A worm drive turns the wing of a sailing drone. This case holds its gears and grease.

Datum: the wing's axis at the underside; x toward the worm, y aft.

- Worm wheel: 189 mm across, teeth centred at z 36, hub up to z 68.
- Worm along y at x 110, z 36. Its carriers, 50 mm across, enter from both ends; with their shims they end at y ±108.
- Bearing seat from below: 90 mm pilot, six M5 on a 104 mm circle.
- Lid at z 70: M5 every 45° from 90° to 270° on a 204 mm circle, and at (66, ±96) and (140, ±55); 6 mm dowels at (140, 0) and 157.5° on that circle.
- Front cover: four M5 on a 52 mm square about the worm.
- Rear gear head: M5 at x 39, 91 and 141, z 10 and 62; 5 mm dowels at (140, 49) and (38, 21) in x, z.
- Up to 360 N m at the wheel; 6 kN sideways at the seat, 4 from the gears and 2 from the wing.
- Salt spray. 12 a year.

At the wheel's 90 mm pitch radius, 360 N m pushes the worm endwise with 4 kN. The case must hold that and keep the gears' centres true, so worm bore and seat bore are cut in one block. At 12 a year a casting pattern would not pay; I mill it from 6061 plate and anodise it.

In plan it is a half circle of 108 mm radius, squared off to x 148 round the worm. That gives flat faces for cover and gear head. The wheel's room has a 96 mm radius, 1.5 mm past the teeth, and leaves a 12 mm wall for the lid's screws. The worm's 50 mm bore runs straight through, so both carriers fit the same cut.

The floor is 10 mm thick within a 124 mm boss, where the seat's screws need thread, and 7 mm elsewhere to save mass. The top is open for the wheel. The lid lies metal to metal on it, with no gasket to upset the shimming.

The model, in FreeCAD:

```python
"""Drive case."""

import math

import FreeCAD as App
import Part
from FreeCAD import Vector

UP = Vector(0, 0, 1)
DOWN = Vector(0, 0, -1)
AFT = Vector(0, 1, 0)
AHEAD = Vector(0, -1, 0)
SIDES = (-1, 1)
PITCH = {3: 0.5, 4: 0.7, 5: 0.8, 6: 1, 8: 1.25, 10: 1.5, 12: 1.5, 16: 1.5}  # M12 and M16 are gland threads


def holes(points, along, d, depth, thread=0):
    # thread: the tapped depth, with d its major diameter
    return [(Vector(*p), along, d, depth, thread) for p in points]


def tapped(points, along, d, thread):
    """Blind tapped holes, drilled two and a half pitches past the thread."""
    return holes(points, along, d, thread + 2.5 * PITCH[d], thread)


def tapped_through(points, along, d, wall):
    return holes(points, along, d, wall + 4 * PITCH[d], wall + 2.2 * PITCH[d])


def ring_of(count, circle, z=0, start=0):
    return [(circle / 2 * math.cos(a), circle / 2 * math.sin(a), z) for a in (math.radians(start + 360 * k / count) for k in range(count))]


def corners(x, y, z=0):
    return [(i * x / 2, j * y / 2, z) for i in SIDES for j in SIDES]


def level(points, z):
    return [(p[0], p[1], z) for p in points]


MODULE = 3
WHEEL_TEETH = 60
WORM_D = 40
WHEEL_PITCH_R = MODULE * WHEEL_TEETH / 2
WORM_X = WHEEL_PITCH_R + WORM_D / 2
WORM_Z = 1366
CASE_R, CASE_X, CASE_Z, CASE_H, CASE_FLOOR, WHEEL_ROOM, WORM_BORE, SEAT_D = 108, 148, 1330, 70, 10, 96, 50, 90  # the lid lies metal to metal on the case, so that the shims keep their setting
CASE_BOSS_D, CASE_RELIEF = 124, 3  # outside the bearing seat's boss the floor is that much thinner
LID_SCREWS = [*level(ring_of(8, 204)[2:7], 0), *[(x, j * y, 0) for x, y in ((66, 96), (140, 55)) for j in SIDES]]
LID_DOWELS = [(140, 0, 0), ring_of(1, 204, 0, 157.5)[0]]
SEAT_SCREWS = ring_of(6, 104)
SPUR_MODULE = 1.5
SPUR_TEETH = 30
MOTOR_X = WORM_X - SPUR_MODULE * SPUR_TEETH
GEAR_CASE_X = (MOTOR_X - 33, CASE_X)
COVER_SCREWS = corners(52, 52)
HOOD_SCREWS = [(WORM_X - MOTOR_X + x, y, 0) for x, y, _ in COVER_SCREWS]
GEAR_CASE_SCREWS = [*((WORM_X - GEAR_CASE_X[1] + 7, y, 0) for _, y, _ in COVER_SCREWS[:2]), *HOOD_SCREWS]
GEAR_CASE_DOWELS, DOWEL_DEPTH = [(-30, 13, 0), (72, -15, 0)], 7  # they set the spur pair's centres
CASE_HOLES = (tapped(level(LID_SCREWS, CASE_H), DOWN, 5, 13) + holes(level(LID_DOWELS, CASE_H), DOWN, 6, 12) + tapped_through(SEAT_SCREWS, UP, 5, CASE_FLOOR)
              + tapped([(WORM_X - x, -CASE_R, WORM_Z - CASE_Z + z) for x, z, _ in COVER_SCREWS], AFT, 5, 12) + tapped([(WORM_X - x, CASE_R, WORM_Z - CASE_Z + z) for x, z, _ in GEAR_CASE_SCREWS], AHEAD, 5, 12.5))
CASE_DOWEL_HOLES = holes([(WORM_X - x, CASE_R, WORM_Z - CASE_Z + z) for x, z, _ in GEAR_CASE_DOWELS], AHEAD, 5, DOWEL_DEPTH + 3)


def half_section(profile):
    """The face that is revolved about Z."""
    points = [Vector(r, 0, z) for r, z in profile]
    return Part.Face(Part.makePolygon(points + points[:1]))


def drill(part, features):
    """Cuts drilled, reamed and tapped holes from the part."""
    cutters = []
    for at, along, d, depth, thread in features:
        core = (d - PITCH[d] if thread else d) / 2
        point = core / math.tan(math.radians(59))
        steps = [(d / 2, 0), (d / 2, thread), (core, thread)] if thread else [(core, 0)]
        section = half_section([(0, 0), *steps, (core, depth), (0, depth + point)])
        cutter = section.revolve(Vector(0, 0, 0), UP, 360)
        cutter.Placement = App.Placement(at, App.Rotation(UP, along))
        cutters.append(cutter)
    return part.cut(cutters)


def case_outline(z):
    a, b = Vector(0, CASE_R, z), Vector(0, -CASE_R, z)
    c, d = Vector(CASE_X, -CASE_R, z), Vector(CASE_X, CASE_R, z)
    return Part.Face(Part.Wire([
        Part.Arc(a, Vector(-CASE_R, 0, z), b).toShape(),
        Part.LineSegment(b, c).toShape(),
        Part.LineSegment(c, d).toShape(),
        Part.LineSegment(d, a).toShape(),
    ]))


def make_drive_case():
    case = case_outline(CASE_RELIEF).extrude(Vector(0, 0, CASE_H - CASE_RELIEF))
    case = case.fuse(Part.makeCylinder(CASE_BOSS_D / 2, CASE_RELIEF)).removeSplitter()
    case = case.cut(Part.makeCylinder(WHEEL_ROOM, CASE_H, Vector(0, 0, CASE_FLOOR)))
    case = case.cut(Part.makeCylinder(SEAT_D / 2, CASE_FLOOR))
    case = case.cut(Part.makeCylinder(WORM_BORE / 2, 2 * CASE_R, Vector(WORM_X, -CASE_R, WORM_Z - CASE_Z), AFT))
    return drill(case, CASE_HOLES + CASE_DOWEL_HOLES).removeSplitter()


result = make_drive_case()
Part.show(result)
```
